Under the hot block of a tube heater, something must keep the heat from the electronics below. It fills the 6 mm between the heater's clamp plate (Ø88, up to 170 °C) and the shoulders of three posts.

From the block's axis, y to the rear, in mm:
- posts, Ø10 in this layer and Ø14 below it: radius 53 at 30°, 150° and 270°
- four screw heads, Ø8 on Ø9 washers, standing 3.6 into the layer: radius 27 at 0°, 90°, 180° and 270°
- sensor head, 7 across flats, with its leads going down: (-27, -45)
- kept open for wires and service: a thermal fuse at (0, 58), 20 long in x, an earth screw at (-15, 51) and the heater's leads at (24, 42), whose tab is Ø12

The wrap round the block ends on this layer, at a radius of 65.5. It should stay put while the unit is assembled upside down.

At 170 °C most foams fail, so I use closed-cell silicone sponge, which also takes up no liquid. It is die cut from 6 mm sheet, the height of the gap.

The disc is Ø131, so that the wrap round the block lands on its edge. All eight holes are Ø9.7. Stretched over the Ø10 posts, they grip and hold the pad during assembly. The same size clears the screw heads and the sensor.

At the rear, one notch 68 wide, starting 36 from the axis, frees the fuse, the earth screw and the heater's leads together. Separate holes would leave thin strips between them and make wiring awkward. The narrowest web, about 4 mm between the notch and a screw hole, is less than the sheet's thickness, so it needs care when the waste is pushed out.

CAD program (OpenSCAD, mm):

```openscad
// Insulating pad.

$fn = 192;

BLOCK_D = 125;

function polar(radius, angles) = [for (a = angles) radius * [cos(a), sin(a)]];

CLAMPS = polar(27, [0, 90, 180, 270]);
POSTS = polar(53, [30, 150, 270]);
SENSOR_AT = [-27, -45];
PAD_T = 6;
BAND_T = 3;
PAD_NOTCH = [68, 36];  // width, y of the lower edge
PAD_HOLE = 9.7;
NOTCH_R = 4;

module pad() {
    linear_extrude(PAD_T)
        difference() {
            circle(BLOCK_D / 2 + BAND_T);
            translate([-PAD_NOTCH[0] / 2, PAD_NOTCH[1]])
                offset(r = NOTCH_R) offset(delta = -NOTCH_R)
                    square([PAD_NOTCH[0], BLOCK_D]);
            for (p = concat(POSTS, CLAMPS, [SENSOR_AT]))
                translate(p) circle(d = PAD_HOLE);
        }
}

pad();
```
